We need the fastening between the two overlapping cuff flaps of a therapy glove. It sits on the inner face of the upper flap and must hold on the lower one, whose outside is loop-faced cloth. The gap between the flaps is 1.5 mm.

All positions are in mm from one datum on the cuff. The lower flap has its corners at (50, 4), (42, -36), (10, -57), (-29, -54), (-22, -26) and (0, 5). The upper flap's free edge runs through (-19, -49), (-6, -18), (8, -2), (42, -1) and (54, -32), with well-rounded corners; its cloth lies on the -y side of that line.

The cuff pulls with about 20 N in shear. Carers open it several times a day, and it gets sweaty and is hand washed. Nothing scratchy may show past either flap. 20,000 a year.

The lower flap is already loop-faced, so a patch of nylon hook tape completes the closure. With its pile it is 1.5 mm thick and fills the gap.

Hook tape holds about 8 N/cm² in shear. 20 N would need only 2.5 cm², but a carer rarely lays the flap down in the same place twice, so I make the patch about four times that size. The six-cornered outline covers 9.8 cm² and holds about 79 N.

The outline follows the shared area of the two flaps and stays at least 6 mm inside both edges. The hooks therefore stay covered when the flap is laid a few millimetres off. The corners are rounded by 2 to 4 mm, so that none stands up as a point where peeling starts.

The patch is flat and has one thickness, so a steel-rule die cuts it from the roll in one stroke.

The model, in build123d:

```python
"""Flap hook."""

import math
from typing import NamedTuple
from build123d import *

HOOK_T = 1.5  # hook tape, with its pile


class Pattern(NamedTuple):
    corners: list  # (x, y) or (x, y, radius), counter-clockwise
    t: float
    folds: tuple = ()

    def moved(self, point):
        """What the folds do to the cloth at this point of the flat."""
        return math.prod((fold.bent(self.t, point) for fold in self.folds), start=Location())

    def laid(self, point):
        return self.moved(point) * Pos(point[0], point[1])


def outline(corners):
    with BuildSketch() as flat:
        Polygon(*(c[:2] for c in corners), align=None)
        for x, y, *radius in corners:
            if any(radius):
                fillet(flat.vertices().sort_by_distance((x, y, 0))[0], radius[0])
    return flat.face()


def fold_sections(pattern, fold, patch):
    """Cuts through a patch that lies in a fold, each at its place on the curve."""
    start, end = min(runs := [fold.local(tuple(v))[0] for v in patch.vertices()]), max(runs)
    count = 5 + round(abs(fold.angle) * (end - start) / fold.allowance(pattern.t) / 20)
    move = pattern.moved(fold.point((start + end) / 2, fold.local(tuple(patch.center()))[1]))
    move *= fold.bent(pattern.t, fold.point((start + end) / 2, 0)).inverse()
    sections = []
    for i in range(count):
        run = start + (end - start) * i / (count - 1)
        cut = Edge.make_line(fold.point(run, -500), fold.point(run, 500))
        shapes = patch.intersect(cut) if 0 < i < count - 1 else [patch]
        ends = [y for shape in shapes for x, y in (fold.local(tuple(v)) for v in shape.vertices()) if abs(x - run) < 0.05]
        y0, y1 = min(ends), max(max(ends), min(ends) + 0.02)
        place = move * fold.bent(pattern.t, fold.point(run, 0)) * fold.frame
        sections.append(Face(place * Wire.make_polygon([(run, y0, 0), (run, y1, 0), (run, y1, pattern.t), (run, y0, pattern.t)])))
    return sections


FLAP_HOOK = Pattern([(-7, -44, 2), (8, -46.5, 4), (34, -29, 4), (37, -10.5, 3), (12, -10.5, 4), (2, -23, 4)], HOOK_T)
pattern = FLAP_HOOK

def parted(faces, fold, run):
    plane = Plane(fold.frame * Pos(run, 0) * Rot(0, 90, 0))
    return [part for face in faces for part in face.split(plane, Keep.ALL)]

patches = [outline(pattern.corners)]
for fold in pattern.folds:
    patches = parted(parted(patches, fold, 0), fold, fold.allowance(pattern.t))
with BuildPart() as cloth:
    parts = []
    for patch in patches:
        middle = tuple(patch.center())
        fold = next((f for f in pattern.folds if 0 < f.local(middle)[0] < f.allowance(pattern.t)), None)
        if fold is None:
            parts.append(extrude(pattern.moved(middle) * patch, pattern.t, dir=Plane(pattern.moved(middle)).z_dir, mode=Mode.PRIVATE))
            continue
        slices = [patch]
        runs = sorted(fold.local(tuple(v))[0] for v in patch.vertices())
        for before, run in zip(runs, runs[1:]):
            if before + 0.05 < run < runs[-1] - 0.05:
                slices = parted(slices, fold, run)
        parts += [loft(fold_sections(pattern, fold, piece), mode=Mode.PRIVATE) for piece in slices]
    add(parts)

result = cloth.part
```
